A 14 kg case is carried by a swinging handle on its front wall, which hangs flat when idle and stands square to the wall when the case hangs from it, with 140 N along the handle's length. Measured from the pivot axis, two fixed lugs have outer faces 103 mm apart, reach 14 mm forward and each hold a 5 mm slotted spring pin, which is driven in through the handle's arm, stands out 16.5 mm and there springs out toward its free size of 5.4 to 5.6 mm; the mounting plate begins 7.1 mm behind the axis, a ledge 7 mm above it, which reaches 8 mm forward, has to stop the handle when level, and the hanging handle has a space 160 mm wide, from 12 mm behind to 16 mm ahead, and 79 mm down. A gloved hand needs 90 x 35 mm between grip and lugs, and 100 are needed a year for outdoor use.

Two arms and a grip in one piece suit powder printing in PA12, which needs no tool at this volume. The arms are 16 mm wide and 104 mm apart, so they pass the lugs with 0.5 mm a side and take the pins over their whole width in 5.8 mm holes. At 5.3 mm these holes would be up to 0.3 mm too small for the pins' free ends, which would grip the arms and keep the handle from swinging. Printed holes can come out small, so they are drilled out to 5.8 mm before the handle is fitted.

Round the axis each arm ends in a 6.5 mm radius, and its back lies as far from the axis. This leaves 0.6 mm to the mounting plate and 0.5 mm under the ledge, for the 0.3 mm or so by which printed PA12 can stray and the 0.2 mm at most by which the arms can shift on their pins. A 7 mm radius would have only 0.1 mm to the plate and next to nothing under the ledge, and the handle might jam. The front starts at 6.5 mm too, and runs out to 7 mm between 3 and 5 mm below the axis. Left at 7 mm all the way up, a front printed 0.3 mm proud would catch the ledge some 15° before level; from 5 mm down, where it is 7 mm, the same error costs about 3°. This flat turns upward and meets the outer 3 mm of the ledge when the handle is level.

The grip is about 20 x 18.5 mm, with its inner edges rounded to 6 mm for the fingers. That edge lies 54 mm from the axis, which leaves 40 mm to the lugs. Taken as a simple beam, 140 x 104 / 4 over a section modulus of about 1,040 mm³ gives 3.5 MPa, so the bar is sized by the hand. One arm also has a shallow 5 mm dimple.

The model, in build123d:

```python
"""Handle, as it hangs. The pivot axis runs along x at y = -221, z = 79; forward is -y, and up is z."""

from build123d import *

CASE_L = 468
DECK_Z = 162
HANDLE_W, HANDLE_ARM, HANDLE_R, HANDLE_LOW, HANDLE_KNEE = 136, 16, 7, 5, 57
HANDLE_Y, HANDLE_Z, HANDLE_FRONT = -221, 79, -235
HANDLE_TURN, HANDLE_STOP = 6.5, 5  # round and back, clear of plate and ledge; how far below the axis the flat begins that meets the ledge
DIMPLE_Z = 38
DIMPLE_D = 5
HANDLE_PIN = (5, 28)
X = Vector(1, 0, 0)
Y = Vector(0, 1, 0)


def boss(d, starts, way, length, mode=Mode.ADD):
    """Round bosses on the piece that is being built."""
    add([Solid.make_cylinder(d / 2, length, Plane(p, z_dir=way)) for p in starts], mode=mode)


def bore(d, starts, way, length):
    """Holes in the piece that is being built."""
    boss(d, starts, way, length, Mode.SUBTRACT)


def block(xs, ys, zs, mode=Mode.ADD):
    """A block between two values of x, of y and of z."""
    (x0, x1), (y0, y1), (z0, z1) = sorted(xs), sorted(ys), sorted(zs)
    add(Solid.make_box(x1 - x0, y1 - y0, z1 - z0, Plane((x0, y0, z0))), mode=mode)


def pocket(xs, ys, zs):
    block(xs, ys, zs, Mode.SUBTRACT)


back, front, inner = HANDLE_Y + HANDLE_TURN, HANDLE_Y - HANDLE_R, HANDLE_W / 2 - HANDLE_ARM
brow = HANDLE_Y - HANDLE_TURN  # the front beside the axis
with BuildPart() as handle:
    with BuildSketch(Plane.YZ):
        with BuildLine():
            Polyline((brow, HANDLE_Z), (brow, HANDLE_Z - HANDLE_STOP + 2), (front, HANDLE_Z - HANDLE_STOP), (front, HANDLE_KNEE + 7), (HANDLE_FRONT, HANDLE_KNEE), (HANDLE_FRONT + 1, HANDLE_LOW), (back - 3, HANDLE_LOW), (back, HANDLE_LOW + 5), (back, HANDLE_Z))
            ThreePointArc((back, HANDLE_Z), (HANDLE_Y, HANDLE_Z + HANDLE_TURN), (brow, HANDLE_Z))
        make_face()
    extrude(amount=HANDLE_W / 2, both=True)
    pocket((-inner, inner), (0, -CASE_L), (0, DECK_Z))
    chamfer(handle.faces().filter_by(Axis.X).edges(), 1)
    with BuildSketch(Plane.YZ) as grip:
        Polygon((HANDLE_FRONT + 1.4, HANDLE_LOW + 20), (HANDLE_FRONT + 1.4, HANDLE_LOW), (back - 3.6, HANDLE_LOW), (back - 0.6, HANDLE_LOW + 5), (back - 0.6, HANDLE_LOW + 20), align=None)
        fillet(grip.vertices().group_by(Axis.Y)[-1], 6)
    extrude(amount=inner + 2, both=True)
    bore(DIMPLE_D, [((HANDLE_W - HANDLE_ARM) / 2, HANDLE_FRONT, DIMPLE_Z)], Y, 1.5)
    bore(HANDLE_PIN[0] + 0.8, [(-HANDLE_W / 2, HANDLE_Y, HANDLE_Z)], X, HANDLE_W)  # the pins' free ends spring out to 5.6; drilled to size after printing

result = handle.part
```
